We need a cross member that joins the feet of the two moving rails in a two-stage mast and keeps them parallel. An off-centre load pushes a rail sideways with about 2.2 kN.

Take x from the mast's middle and heights from the rails' lower ends. The rails' rear flanges are 12.7 mm thick and cover x = 195 to 252. They can take M10 threads at x = ±217, at heights of 20 and 50; above that a roller runs on the flange. With the mast down, a fixed bulkhead stands 21.4 mm behind the flanges, and fixed ears begin at x = ±255.

The moving mast is dropped into the outer one from above, past a fixed cross tie that this member would hit. So it has to go on afterwards, from behind. One per truck, 300 a year.

Because it must go on after the masts are nested, the tie is screwed, not welded. It is a bar of S355, 63.5 x 19.05 mm, sawn to 500 mm. That leaves 2.3 mm to the bulkhead behind it and about 5 mm to the ears at each end.

A screw head on the surface would hit the bulkhead, so the four M10 holes are countersunk and the heads lie flush. Two screws at each end, 30 mm apart, resist the rails' racking as well as the sideways force; a single screw would act as a hinge.

The bar covers heights of 3 to 67 mm, so it never hangs below the rails' ends. The 2.2 kN is small for this section. The thickness serves stiffness, and gives the countersinks enough depth. Before coating it needs only sawing, drilling and countersinking.

CAD program (OpenSCAD, mm):

```openscad
/*
Lower tie. Screwed on once the inner mast is in the outer.

z = 0 is the bar's mid-height, 35 above the rails' lower ends; y = 0 is its front face, against the rails' flanges, and y runs to the rear.
*/

$fn = 96;
eps = 0.01;

T19 = 19.05;
CLEAR_10 = 11;
SIDES = [1, -1];
INNER_X = 252;

// its screws lie below the carriage's track
LOW_TIE_H = 63.5;
LOW_TIE_T = T19;
LOW_TIE_X = 217;
LOW_TIE_UPS = [20, 50];
LOW_TIE_MID = (LOW_TIE_UPS[0] + LOW_TIE_UPS[1]) / 2;


module block(x0, x1, y0, y1, z0, z1) {
    translate([x0, y0, z0])
        cube([x1 - x0, y1 - y0, z1 - z0]);
}

// For ISO 10642 heads: a through hole along +z, countersunk at z = 0.
module sunk(m, d, depth) {
    countersink = 2.24 * m;
    translate([0, 0, -eps]) {
        cylinder(d = d, h = depth + 2 * eps);
        cylinder(r1 = countersink / 2 + eps, r2 = 0, h = countersink / 2 + eps);
    }
}

difference() {
    block(-INNER_X + 2, INNER_X - 2, 0, LOW_TIE_T, -LOW_TIE_H / 2, LOW_TIE_H / 2);

    for (s = SIDES, z = LOW_TIE_UPS)
        translate([s * LOW_TIE_X, LOW_TIE_T, z - LOW_TIE_MID])
            rotate([90, 0, 0])
                sunk(10, CLEAR_10, LOW_TIE_T);
}
```
